A cart's drive wheel hangs on a rocker that swings ±3.4° on two ball bearings between the legs of a steel fork. This pin is the rocker's axis. The legs' spacing varies a little, and tightening the joint must neither bend them together nor load the balls.

Distances run outward from the inner face of the inner bearing.

- Bearings: 12 mm bore, 8 mm wide, at 0 to 8 and 46 to 54 mm, with a sleeve between their inner rings.
- Inner leg: from −8 to −3 mm, with a 16.02 mm eye.
- Outer leg: from 57 to 62 mm. It holds a bush of 12.02 mm bore, which bears on the outer bearing's inner ring.
- At the pin's height a brake housing begins at −25 mm, and the body's side wall at 86.8 mm.
- Each bearing carries up to 750 N across the pin, when half the laden cart bears on one wheel.
- Outside the outer leg, a 4 mm washer and an M10 locking nut 11.4 mm high close the joint.

Needed: 400 a year, for indoor use near the floor.

If the head clamped the inner leg, the nut would draw both legs together. So the head is a 15.98 mm cylinder that slides in the 16.02 mm eye and bears directly on the inner ring. The nut then squeezes rings, sleeve and bush against the outer leg only, whatever the fork's width.

The shank is 11.98 mm, a sliding fit in bearings and bush. It steps down to 10 mm at 61 mm, 1 mm inside the leg's outer face, so the washer seats on the leg and never on the shoulder. The end at 80 mm leaves 2.6 mm past the nut and 6.8 mm to the side wall.

The head is 13 mm long. Its last 4 mm stand clear of the leg and carry two flats, 13 mm apart, for a spanner.

Bending is slight: 750 N × 9.5 mm on 170 mm³ is 42 MPa. The pin is turned from C45 and zinc-plated, with the fits masked.

CAD program (CadQuery, mm):

```python
"""Pivot pin. Its head slides in the fork's inner leg, so the nut clamps the bearings to the outer leg whatever the fork's width"""

import cadquery as cq

SIDES = (1, -1)  # +y, -y: the head's two flats
BOSS_L = 54
PIN_D = 12
PIN_PLAY, PIN_HEAD, PIN_FLATS, PIN_THREAD = 0.02, (16, 13), (13, 4), 18
SPACER_L = 3
FORK_T = 5
PIN_GRIP = BOSS_L + SPACER_L + FORK_T


def half_section(*points):
    """An outline of (radius, z), to revolve about Z."""
    return cq.Workplane("XZ").polyline(points).close()


def pin_outline():
    """The pivot pin from the middle of its tip to the middle of its head; z = 0 under the head."""
    shank, head, tip = (PIN_D - PIN_PLAY) / 2, (PIN_HEAD[0] - PIN_PLAY) / 2, PIN_GRIP + PIN_THREAD
    return [(0, tip), (4, tip), (5, tip - 1), (5, PIN_GRIP - 1), (shank - 0.5, PIN_GRIP - 1), (shank, PIN_GRIP - 1.5), (shank, 0),
            (head - 0.4, 0), (head, -0.4), (head, -PIN_HEAD[1]), (0, -PIN_HEAD[1])]


part = half_section(*pin_outline()).revolve(360, (0, 0), (0, 1))
flats = (
    cq.Workplane("XY", origin=(0, 0, -PIN_HEAD[1]))
    .pushPoints([(0, s * (PIN_FLATS[0] / 2 + 2)) for s in SIDES])
    .rect(PIN_HEAD[0], 4)
    .extrude(PIN_FLATS[1])
)

result = part.cut(flats)
```
